The floor closes the underside of a 5.4 kg combat robot and carries its machinery. Datum: chassis centre, x to the tail, y to the right.

It lies between the front wall's inner face (x = -123.8), the rear wall's outer face (136.5) and side plates at y = ±82.5, with 4.8 mm of depth free.

- Rail threads, M4: y = ±76.15, six at 44.5 pitch from x = -104.9.
- Drill screws, M4: (-65, -22), (-65, 14), (-110, 43), (-70, 43). Motor air: x = -92, y = -52 and -15. Both sets repeat, turned 180° about the datum.
- Board, M3: (12, -21), (47, -21), (12, 49), (47, 49), (26, 8).
- Controllers, M3: (19, ±62.3), (47, ±62.3).

No head may stand proud below. A ram puts 1000 N into the middle 32 mm of the front edge; a stalled drill pulls 213 N on one screw. One a year.

The floor takes blows, so I rout it from 4.8 mm polycarbonate sheet. At 260.3 x 164.4 mm it leaves 0.3 mm to each side plate and meets the front wall without a gap. The ram then goes straight into its edge: 1000 / (32 x 4.8) = 6.5 MPa.

All 29 screws have flat counterbores 2.3 mm deep, which hide M4 button heads 2.2 mm high and the lower M3 ones. Countersinks would wedge the plastic apart. The 2.5 mm left under a head holds the drill's pull: 213 N over a ring of π x 7.6 x 2.5 = 60 mm² is 3.6 MPa.

Air passes through 8 mm holes, three in a row at each of the four places. Their 11 mm pitch leaves 3 mm between them, and they keep out long debris that a slot would let in. Every recess is on the underside, so the sheet is cut in one setting.

CAD program (FreeCAD, mm):

```python
"""Floor. Drawn underside up"""

import FreeCAD as App
import Part
from FreeCAD import Vector

THICK = 12.7
THIN = 4.8
CLEAR = {3: 3.4, 4: 4.5, 5: 5.5}
BUTTON_BORE = {3: 6.5, 4: 8.5, 5: 10.5}  # heads sit on flat seats: a cone would craze the polycarbonate
WHEELBASE = 184
AXLE_X = WHEELBASE / 2
BOX_L = 273
BOX_W = 165
RAIL_Y = BOX_W / 2 - THICK  # inner face of a rail
COVER_SEAT = 2.5
LID_L = BOX_L - THICK
LID_W = BOX_W - 0.6  # floor and lid drop in between the side plates
LID_X = THICK / 2  # they cover the rear wall and end behind the front wall
LID_SCREW_PITCH = 44.5
LID_SCREW_X = [LID_X + (i - 2.5) * LID_SCREW_PITCH for i in range(6)]
LID_SCREWS = [(x, side * (RAIL_Y + THICK / 2)) for side in (1, -1) for x in LID_SCREW_X]
VENT_D = 8
AIR_STATIONS, FLOOR_VENT_PITCH = (-52, -15), 11  # cooling air enters at the motor's brushes and leaves by the slots of the drill's housing
NOSE_BOSSES = [(-18, 43), (22, 43)]
HANDLE_BOSSES = [(27, -22), (27, 14)]
SHELL_BOSSES = HANDLE_BOSSES + NOSE_BOSSES
ESC_X = 33
ESC_Y = RAIL_Y - 0.5
ESC_T = 14
ESC_SCREW_X = (-14, 14)
BOARD_X = 29.5
BOARD_Y = 14
BOARD_HOLES = [(i * 17.5, j * 35) for i in (-1, 1) for j in (-1, 1)] + [(-3.5, -6)]


def counterbored(x, y, d, depth):
    hole = Part.makeCylinder(CLEAR[d] / 2, THIN, Vector(x, y, 0))
    bore = Part.makeCylinder(BUTTON_BORE[d] / 2, depth, Vector(x, y, THIN - depth))
    return hole.fuse(bore)


ESC_SCREWS = [(ESC_X + x, side * (ESC_Y - ESC_T / 2)) for side in (1, -1) for x in ESC_SCREW_X]
DRILL_SCREWS = [(side * (x - AXLE_X), side * y) for side in (1, -1) for x, y in SHELL_BOSSES]
FLOOR_VENTS = [(side * (i * FLOOR_VENT_PITCH - AXLE_X), side * at) for side in (1, -1) for at in AIR_STATIONS for i in (-1, 0, 1)]  # under the motors
BOARD_SCREWS = [(BOARD_X + x, BOARD_Y + y) for x, y in BOARD_HOLES]


def cover():
    plate = Part.makeBox(LID_L, LID_W, THIN, Vector(LID_X - LID_L / 2, -LID_W / 2, 0))
    return plate.cut([counterbored(x, y, 4, THIN - COVER_SEAT) for x, y in LID_SCREWS])


holes = [counterbored(x, -y, 4, THIN - COVER_SEAT) for x, y in DRILL_SCREWS]
holes += [Part.makeCylinder(VENT_D / 2, THIN, Vector(x, -y, 0)) for x, y in FLOOR_VENTS]
holes += [counterbored(x, -y, 3, THIN - COVER_SEAT) for x, y in BOARD_SCREWS + ESC_SCREWS]
floor = cover().cut(holes)

result = floor
Part.show(result)
```
